One half of the water turbine's casing in a pool cleaner. Datum: the impeller's axis on the split plane; y toward the outlet, z up, mm. This half lies to the left.
- The mating half has a chamber of radius 51, 12 deep, with a flat top at z 40. Its inlet is at y −41, its upward nozzle at y 41, 18 bore at z 68.
- Its screw bosses (2.9 screws): radius 58.5 at −30°, −90°, −140° and 190°; and (59.5, 50), (−59, 35), (−14.5, 49).
- Shaft bush: 9 diameter, 6 long, keyed, starting 11.5 from the split.
- Impeller: about 76 across, 22.6 wide; its 6 diameter shaft ends 17 left of the split.
- Hose spigot: 33 diameter, with a 25° coned foot from z 48.5 to 54, 37.4 across. It turns freely.
- A post of the body ends at y −41, z 50, 29 left of the split, for a 3.5 screw.
- The body's roof has its underside at z 59, with a 36.8 hole over the spigot and a 57 hole over the nozzle.
- Loads: 0.5 bar inside; 100 N down on the spigot.
- 100,000 a year.

Pressure decides this half. On the chamber's flat face of about 7,700 mm², 0.5 bar pushes with 385 N.

A plain 2.5 mm wall would bulge outward and carry the shaft's bush away from the impeller, so twelve 1.8 mm spokes run outward from the bearing boss. The screws pass through 3.5 mm ears. A lip 1.5 mm high on the split face enters the mating half, which lines up the water's way and lengthens the leak path.

The bush sits in a blind seat, so the shaft needs no seal on this side. Half of the spigot's collar is moulded in, with a matching cone and 0.2 mm of radial gap; the foot is trapped when the halves close.

A channel-shaped foot with a 3 mm web reaches out to the body's post. ABS, injection moulded, forms all this in one piece: the core makes the waterway, and one side pin the foot's hole.

The part in build123d (millimetres):

```python
"""Turbine left. Here x is the brief's y less 46, and y is the brief's z plus 140; z points right from the split plane,
so this half lies below z = 0, all but its lip."""

from math import acos, atan2, cos, degrees, dist, radians, sin, sqrt, tan
from build123d import *

WALL = 2.5
DRAFT = 1
PLAY = 0.3
CUT = Mode.SUBTRACT
INLET_Y = -87
INLET_D = 33
OUTLET_Y = -5
TYRE_D = 95
WHEEL_Y, WHEEL_Z = 142, TYRE_D / 2
SIDE_MODULE, SPOKED_TEETH, WHEEL_TEETH = 1.5, 40, 32
GEAR_RISE = 35
ROOF_Z = 201.5
TURBINE = ((INLET_Y + OUTLET_Y) / 2, 140)
CASING_R, CASING_W, JET_D = 51, 24, 20
VANE_R = 38.5
STRIPPER_GAP, LIP_H = 1.5, 1.5
IMPELLER_SHAFT_D = 6
BUSH_D = 9
BUSH_L = 6
BUSH_X = CASING_W / 2 - 0.5
SWIVEL_Z, COLLAR_TOP, NOZZLE_TOP = 188.5, ROOF_Z - WALL - 0.5, 208
SWIVEL_CONE, SWIVEL_FOOT_H, SWIVEL_FOOT_R, SWIVEL_GAP = 25, 5.5, INLET_D / 2 + 2.2, 0.2
CASING_LUG_ANGLES, CASE_POST_ANGLES = (-30, -90, -140, 190), (-17, -60)
LUG_D = 6.8
LUG_T = 3.5
POST_RIB = 4.4
BOX_MODULE = 1.25
STAGE_TEETH = 36
IDLER_TEETH = 16
OUTPUT_TEETH = 48
CASE_X = 18.5
SECOND_STEP_X = 66
COVER_X = 74
LINK_MID = 165
LINK_SWING = 20


def polar(r, angle, about=(0, 0)):
    return about[0] + r * cos(radians(angle)), about[1] + r * sin(radians(angle))


def bearing(a, b):
    return degrees(atan2(b[1] - a[1], b[0] - a[0]))


def both_sides(half):
    """A right half (x, y) and its mirror image, as one run of points."""
    return [*half, *((-x, *rest) for x, *rest in reversed(half) if x)]


def outline(points, radius=0):
    """A polygon; a third number rounds that corner, radius rounds the others."""
    area = sum(a[0] * b[1] - b[0] * a[1] for a, b in zip(points, [*points[1:], points[0]]))
    with BuildSketch() as sketch:
        Polygon(*(p[:2] for p in (points if area > 0 else points[::-1])), align=None)
        for x, y, *r in points:
            if r := r[0] if r else radius:
                fillet(sketch.vertices().sort_by_distance((x, y, 0))[0], r)
    return sketch.face()


def oblong(w, h, radius=0, at=(0, 0)):
    return outline([(at[0] + i * w / 2, at[1] + j * h / 2) for i, j in ((-1, -1), (1, -1), (1, 1), (-1, 1))], radius)


def slot(a, b, width):
    with BuildSketch() as sketch:
        SlotCenterPoint(((a[0] + b[0]) / 2, (a[1] + b[1]) / 2), b, width)
    return sketch.face()


def prism(face, z0, z1, draft=DRAFT):
    """The face at z0, drawn to z1 and narrowing on the way."""
    solid = Solid.extrude(Pos(0, 0, z0) * face, (0, 0, z1 - z0))
    sides = [side for side in solid.faces() if abs(side.normal_at().Z) < 0.5]
    return solid.draft(sides, Plane((0, 0, z0), z_dir=(0, 0, z1 - z0)), draft) if draft else solid


def rod(d, z0, z1, at=(0, 0), draft=DRAFT):
    """A round of diameter d at z0 that narrows toward z1."""
    height = abs(z1 - z0)
    plane = Plane((*at, z0), x_dir=(1, 0, 0), z_dir=(0, 0, z1 - z0))
    return Solid.make_cone(d / 2, d / 2 - height * tan(radians(draft)), height, plane) if draft else Solid.make_cylinder(d / 2, height, plane)


def core_pin(d, root, tip, at=(0, 0)):
    """A hole of diameter d at its tip, which widens by the least draft toward its root."""
    return rod(d, tip, root, at, -0.55)


def turned(profile, at=(0, 0)):
    """A profile of (radius, z) revolved about z."""
    return Pos(*at) * Solid.revolve(Plane.XZ * outline(profile), 360, Axis.Z)


def apex(a, b, reach):
    """The point at reach from both a and b, to the left of the line from a to b."""
    return polar(reach, bearing(a, b) + degrees(acos(dist(a, b) / 2 / reach)), a)


WHEEL = (WHEEL_Y, WHEEL_Z)
SPOKED_SPAN = SIDE_MODULE * SPOKED_TEETH
END_GEAR = polar(SIDE_MODULE * (SPOKED_TEETH + WHEEL_TEETH) / 2, 180 - GEAR_RISE, WHEEL)
OUTPUT = apex((0, END_GEAR[1]), END_GEAR, SPOKED_SPAN)
LINK_R = BOX_MODULE * (IDLER_TEETH + OUTPUT_TEETH) / 2
PAIR_HALF = BOX_MODULE * STAGE_TEETH / 2
PAIR_REACH = polar(LINK_R, LINK_SWING / 2)[0] + sqrt((BOX_MODULE * (IDLER_TEETH + STAGE_TEETH) / 2) ** 2 - (PAIR_HALF - polar(LINK_R,
    LINK_SWING / 2)[1]) ** 2)
LOWER_GEAR, UPPER_GEAR = (polar(PAIR_HALF, LINK_MID + way * 90, polar(PAIR_REACH, LINK_MID, OUTPUT)) for way in (1, -1))
SWIVEL_CONE_H = (SWIVEL_FOOT_R - INLET_D / 2) / tan(radians(SWIVEL_CONE))
CASING_LUGS, CASE_POSTS = ([(polar(CASING_R + 3, angle, TURBINE), polar(CASING_R + 7.5, angle, TURBINE)) for angle in angles]
                           for angles in (CASING_LUG_ANGLES, CASE_POST_ANGLES))
CASING_LUGS += [((y + root, z), (y + tip, z)) for y, root, tip, z in ((OUTLET_Y, 14, 18.5, 190), (INLET_Y, -13, -18, 175), (INLET_Y, 20.5, 26.5, 189))]
FOOT_T = 3
FEET = [(-29, INLET_Y, 190), (COVER_X + 10, UPPER_GEAR[0], 190), (SECOND_STEP_X + 11, OUTPUT[0], 141)]


def both_ways(face, z0, z, z1, draft=DRAFT):
    """The face at z, narrowing toward z0 and toward z1."""
    return prism(face, z, z0, draft) + prism(face, z, z1, draft)


def upright(profile, y):
    """A pipe about a vertical axis, in the turbine's frame, where x is y and y is z."""
    return Pos(y, 0) * (Plane.XZ.rotated((180, 0, 0)) * turned(profile))


def turbine_body(depth):
    """Casing, inlet and jet nozzle as a solid; at depth = WALL it is the water's way."""
    skin, centre_z, past = WALL - depth, TURBINE[1], 2 if depth else 0
    jet, bore, top = JET_D / 2 + skin, INLET_D / 2 - WALL + skin, COLLAR_TOP + past
    with BuildPart() as body:
        half = CASING_W / 2 + skin
        add(turned([(0, -half), (CASING_R + skin - 0.25, -half, 1 + skin), (CASING_R + skin, 0),
                    (CASING_R + skin - 0.25, half, 1 + skin), (0, half)], TURBINE))
        # The flat top runs close over the vanes, so that the water goes round under them
        add(both_ways(oblong(140, 100, 0, (TURBINE[0], centre_z + VANE_R + STRIPPER_GAP + skin - 50)), -20, 0, 20, 0.55), mode=Mode.INTERSECT)
        # The collar's cone runs on 1 under the spigot's foot
        collar, neck, flange = SWIVEL_FOOT_R + SWIVEL_GAP + skin, INLET_D / 2 + SWIVEL_GAP + skin, SWIVEL_Z + SWIVEL_FOOT_H
        swivel = [(bore, SWIVEL_Z - 1.2 - skin), (neck - tan(radians(SWIVEL_CONE)) * (1 + 0.8 * skin), SWIVEL_Z - 1 - skin),
                  (collar, SWIVEL_Z + SWIVEL_CONE_H - 0.2 * skin), (collar, flange + 0.2 + skin), (neck, flange + 0.35 + skin), (neck, top)]
        add(upright([(0, centre_z - 2), (jet - 4, centre_z - 2), (jet - 0.3, centre_z + 10),
                     (jet, SWIVEL_Z - 7 - 0.6 * skin), *swivel, (0, top)], INLET_Y))
        add(upright([(0, centre_z - 2), (jet - 4, centre_z - 2), (jet - 0.3, centre_z + 10),
                     (jet + 1, centre_z + 44), (jet - 1, NOZZLE_TOP + past), (0, NOZZLE_TOP + past)], OUTLET_Y))
    return body.part


def screw_lug(root, at, height, rib):
    """A boss, and the rib that ties it to the casing."""
    return [rod(LUG_D, 0, height, at, 0.55), prism(slot(polar(1, bearing(at, root), root), at, rib), 0, min(height, CASING_W / 2 + 1), 0.55)]


def casing_ribs(side):
    """Spokes that keep a face flat under the pump's pressure."""
    ends = [polar(min(CASING_R - 3, (VANE_R + 1) / max(sin(radians(angle)), 0.1)), angle, TURBINE) for angle in range(0, 360, 30)]
    height = CASE_X - PLAY if side > 0 else -CASE_X - 1.5
    return [prism(slot(polar(BUSH_D / 2 + 1.5, bearing(TURBINE, end), TURBINE), end, 1.8), side * (CASING_W / 2 + 1), height, 0.55) for end in ends]


def lap(depth, height):
    """The joint's lip or rebate, from the water's way out to depth under the skin."""
    below_ports = oblong(200, 200, 0, (TURBINE[0], ROOF_Z - WALL - 102))
    return prism((turbine_body(depth) & below_ports).face(), 0, height, 0)


def foot(place, root):
    """A channel that stands out from root, and carries the screw into the body's post in its web."""
    x, y, z = place
    channel = [(6.8, 0), (6.8, -12), (4.3, -12), (4.3, -FOOT_T - 0.1)]
    return prism(Pos(y, z + 0.1) * outline(both_sides(channel)), root, x + (6 if x > 0 else -6), 0.55)


def foot_hole(place, above=1):
    x, y, z = place
    return Plane.XZ * rod(3.9, FOOT_T + 0.5 - z, -z - above, (y, x), 0)


def bush_key(play=0):
    return oblong(2.4 + 2 * play, 2.4 + 2 * play, 0, (BUSH_D / 2 + 0.3, 0))


side = -1

face = CASING_W / 2 + WALL
with BuildPart() as half:
    add(turbine_body(0))
    split(bisect_by=Plane.XY, keep=Keep.TOP if side > 0 else Keep.BOTTOM)
    add([rod(BUSH_D + 4.1, side * (face - 1), side * (CASE_X + 2), TURBINE), *casing_ribs(side)])
    if side > 0:
        add([shape for root, at in CASING_LUGS for shape in screw_lug(root, at, 11, WALL)])
        add([shape for root, at in CASE_POSTS for shape in screw_lug(root, at, CASE_X, POST_RIB)])
        add([prism(slot(polar(CASING_R - 14, bearing(TURBINE, at), TURBINE), at, 2.6), face - 1.5, CASE_X - 2 * PLAY, 0.55) for _, at in CASE_POSTS])
        add(lap(WALL / 2 - 0.1, LIP_H + 0.2), mode=CUT)
    else:
        add([prism(slot(root, at, LUG_D + 0.8), 0, -LUG_T, 0.55) for root, at in CASING_LUGS])
        add([foot(FEET[0], -8), lap(WALL / 2 + 0.1, LIP_H)])
        add(lap(WALL, LIP_H), mode=CUT)
    add(turbine_body(WALL) & prism(oblong(400, 600), 0, side * 30, 0), mode=CUT)
    add([rod(BUSH_D, side * BUSH_X, side * (BUSH_X + BUSH_L), TURBINE, 0.55),
         prism(Pos(TURBINE) * bush_key(0.1), side * BUSH_X, side * (BUSH_X + 2.6), 0)], mode=CUT)
    if side > 0:
        add(rod(IMPELLER_SHAFT_D + 0.8, BUSH_X, CASE_X + 2, TURBINE), mode=CUT)
    add([core_pin(2.2, 0, 9, at) if side > 0 else rod(3.3, -4, 0, at, 0) for _, at in CASING_LUGS], mode=CUT)
    add([core_pin(2.1, CASE_X, 2.5, at) for _, at in CASE_POSTS] if side > 0 else foot_hole(FEET[0]), mode=CUT)

result = half.part
```
